The forearm of a desktop robot arm links the elbow to a two-jaw claw and carries the claw's servo.

Datum: elbow axis, and the forearm's right face, which runs against the upper arm.

- Pivot: a 7 mm pin enters from the right for 13.4 mm, then a 4.7 mm neck for 1.6 mm. A 5.7 mm screw head closes the end.
- Elbow pinion: 16 teeth, module 0.8, 20 degrees, 19.2 mm behind the axis, 9.3 to 15.3 mm from the right face. Reduction 2:1, travel 90 degrees, backlash 0.15 mm.
- The elbow servo fills the space from 13 mm behind the axis, up to 9 mm from the right face.
- Claw servo: case 22.8 x 12.2 mm, ear holes 28 mm apart, output 6.1 mm from its front end. The output stands upright 23.7 mm ahead of the axis and 7.4 mm from the right face, with the ears seated 7 mm above the axis. Two 2 x 8 tapping screws hold its 2.5 mm ears. Its lead, three 1.2 mm wires side by side, leaves the front end 5 mm below the axis.
- Claw: its rear face is 35 mm ahead. Its socket is 14.0 mm wide, from 0.9 to 14.9 mm from the right face, and 4.6 mm deep, from its open bottom 4.4 mm below the axis to 7 above at the mouth and 3 above at the floor. An M3 x 8 screw enters from the front, 1 mm below the axis and 7.4 mm from the right face, through a 1.2 mm web.
- Worst load: 0.35 N m, elbow servo stalled.
- Needed: 300 a year.

Pivot, gear and servo seat must stay in line, so they are one PLA print.

The body is a frame 14.8 mm wide and 14 mm deep round the claw's servo. The 24 x 12.6 mm window leaves two 1.1 mm walls. Standing on edge they are strong enough: 350 N mm / 72 mm³ is 5 MPa with the elbow stalled.

A 32-tooth wheel gives the 2:1 reduction, and 17 teeth, half the wheel, cover the 90 degrees. The sector is 5.5 mm thick and lies against the left face, where it passes beside the elbow servo.

The elbow bore is 7.3 mm, closed on the left by a 1.2 mm web with a 5.0 mm hole. The pin's neck comes through the web, so the screw holds the forearm with 0.2 mm of end play and doesn't clamp it.

A tongue with a sloping top fits the claw's socket and takes the screw in a 2.5 mm pilot.

It prints on its left side in 0.15 mm layers, so teeth and bore are traced in the plane. A break-away support holds the window's upper wall.

The part in build123d (millimetres):

```python
"""Forearm. A frame round the gripper servo, with the elbow sector on its left side and a tongue for the claw.

The origin is on the elbow axis, 8.8 mm to the right of the forearm's right face; x points right, y ahead and z up.
"""

import math
from build123d import *

MODULE, PRESSURE_ANGLE, BACKLASH = 0.8, 20, 0.15
WHEEL_TEETH = 32
SECTOR_TEETH = 17  # half a wheel
RUN = 0.3  # on the diameter of a pivot
LEAD_IN = 0.4
M3_PILOT = 2.5
M3_DEPTH = 7.6
EAR_PILOT, EAR_DEPTH, EAR_POINT = 1.6, 6.2, 1.4
WEB = 1.2
NECK_D = 4.7
SERVO_L, SERVO_W = 22.8, 12.2
SERVO_NOSE = 6.1  # from the output to the near end
SERVO_MID = SERVO_NOSE - SERVO_L / 2
EAR_PITCH = 28
EAR_XS = (SERVO_MID - EAR_PITCH / 2, SERVO_MID + EAR_PITCH / 2)
WIRE = 1.2
WINDOW_L, WINDOW_W = SERVO_L + WIRE, SERVO_W + 0.4  # the lead passes folded against the case
FRAME = 14.8  # across the walls round a servo
LEAD_WAY, LEAD_NOTCH_H = 4.6, 3  # notches for the leads
HUB_R = 7
ELBOW_PIN_D = 7
FOREARM_X, FOREARM_L = -16.2, 35
FOREARM_LEFT, FOREARM_RIGHT = FOREARM_X - FRAME / 2, FOREARM_X + FRAME / 2
ELBOW_GEAR_T = 5.5
GRIP_SERVO_Y = 23.7
TONGUE_L, TONGUE_STEP, TONGUE_TOP = 4.6, 1, 3  # its top slopes, so that the seat prints without support
CLAW_SCREW_Z = -1  # passes under the servo's ear screw
UP = (Align.CENTER, Align.CENTER, Align.MIN)
DOWN = (Align.CENTER, Align.CENTER, Align.MAX)


def polar(radius, degrees, centre=(0, 0)):
    return centre[0] + radius * math.cos(math.radians(degrees)), centre[1] + radius * math.sin(math.radians(degrees))


def root_radius(teeth):
    return MODULE * (teeth / 2 - 1.25)


def half_tooth(teeth, radius):
    """Half the angle that an involute tooth takes up at this radius, in degrees."""
    alpha, pitch_r = math.radians(PRESSURE_ANGLE), MODULE * teeth / 2
    roll = math.acos(min(1, pitch_r * math.cos(alpha) / radius))
    return math.degrees((math.pi * MODULE - BACKLASH) / 4 / pitch_r + math.tan(alpha) - alpha - math.tan(roll) + roll)


def gear_face(teeth, first, count):
    """A toothed wheel, or the sector that carries count teeth from the angle first on."""
    pitch_r, root_r = MODULE * teeth / 2, root_radius(teeth)
    radii = (root_r, pitch_r * math.cos(math.radians(PRESSURE_ANGLE)), pitch_r, pitch_r + MODULE)
    with BuildSketch(mode=Mode.PRIVATE) as gear:
        with BuildLine():
            flanks = [[polar(r, first + k * 360 / teeth + side * half_tooth(teeth, r)) for r in radii] for k in range(count) for side in (-1, 1)]
            for flank in flanks:
                Line(*flank[:2])
                ThreePointArc(*flank[1:])
            for rising, falling in zip(flanks[::2], flanks[1::2]):
                Line(rising[-1], falling[-1])
            for falling, rising in zip(flanks[1::2], flanks[2::2] + flanks[:1] * (count == teeth)):
                RadiusArc(falling[0], rising[0], -root_r)
            if count < teeth:
                Line(flanks[-1][0], flanks[0][0])
        make_face()
    return gear.sketch


def bore(diameter, depth):
    """The room of a hole that runs from z = 0 downward, with a lead-in at its mouth."""
    with BuildPart(mode=Mode.PRIVATE) as room:
        Cylinder(diameter / 2, depth, align=DOWN)
        Cone(diameter / 2, diameter / 2 + LEAD_IN, LEAD_IN, align=DOWN)
    return room.part


def journal_room(diameter, length):
    """The bearing for a journal, from its mouth at z = 0 down and through the web."""
    with BuildPart(mode=Mode.PRIVATE) as room:
        add(bore(diameter + RUN, length - WEB))
        with Locations((0, 0, WEB - length)):
            add(bore(NECK_D + RUN, WEB))
    return room.part


def servo_room(depth):
    """The window for a servo and the pilots for its ear screws: z = 0 under the ears, the output on the z axis, the front end toward +x."""
    with BuildPart(mode=Mode.PRIVATE) as room:
        with Locations((SERVO_MID, 0)):
            Box(WINDOW_L, WINDOW_W, depth, align=DOWN)
        with BuildSketch(Plane.XY.offset(-0.3)):
            with Locations((SERVO_MID, 0)):
                Rectangle(WINDOW_L, WINDOW_W)
        extrude(amount=0.3, taper=-30)
        with Locations(*[(x, 0) for x in EAR_XS]):
            Cylinder(EAR_PILOT / 2, EAR_DEPTH - EAR_POINT, align=DOWN)
            with Locations((0, 0, -EAR_DEPTH)):
                Cone(EAR_PILOT / 4, EAR_PILOT / 2, EAR_POINT, align=UP)
    return room.part


GRIP_SERVO = Pos(FOREARM_X, GRIP_SERVO_Y, HUB_R) * Rot(0, 0, 90)
FORWARD = Rot(-90, 0, 0)


def tongue_face():
    """The side of the forearm's tongue, and of its seat in the claw body."""
    end = FOREARM_L + TONGUE_L
    with BuildSketch(mode=Mode.PRIVATE) as tongue:
        Polygon((FOREARM_L, -HUB_R), (end - LEAD_IN, -HUB_R), (end, LEAD_IN - HUB_R), (end, TONGUE_TOP), (FOREARM_L, HUB_R), align=None)
    return tongue.sketch


with BuildPart() as forearm:
    with BuildSketch(Plane.YZ.offset(FOREARM_LEFT)):
        Circle(HUB_R)
        Rectangle(FOREARM_L, 2 * HUB_R, align=(Align.MIN, Align.CENTER))
    extrude(amount=FRAME)
    with BuildSketch(Plane.YZ.offset(FOREARM_LEFT)):
        add(gear_face(WHEEL_TEETH, 90, SECTOR_TEETH))
    extrude(amount=ELBOW_GEAR_T)
    with BuildSketch(Plane.YZ.offset(FOREARM_LEFT)):
        add(tongue_face())
    extrude(amount=FRAME - TONGUE_STEP)
    with Locations(GRIP_SERVO):
        add(servo_room(2 * HUB_R), mode=Mode.SUBTRACT)
    with Locations((FOREARM_X, GRIP_SERVO_Y + SERVO_NOSE, -HUB_R)):
        Box(LEAD_WAY, FOREARM_L - GRIP_SERVO_Y - SERVO_NOSE, LEAD_NOTCH_H, align=(Align.CENTER, Align.MIN, Align.MIN), mode=Mode.SUBTRACT)  # notch for the lead
    with Locations(Pos(FOREARM_RIGHT, 0, 0) * Rot(0, 90, 0)):
        add(journal_room(ELBOW_PIN_D, FRAME), mode=Mode.SUBTRACT)
    with Locations(Pos(FOREARM_X, FOREARM_L + TONGUE_L, CLAW_SCREW_Z) * FORWARD):
        Hole(M3_PILOT / 2, M3_DEPTH)

result = forearm.part
```
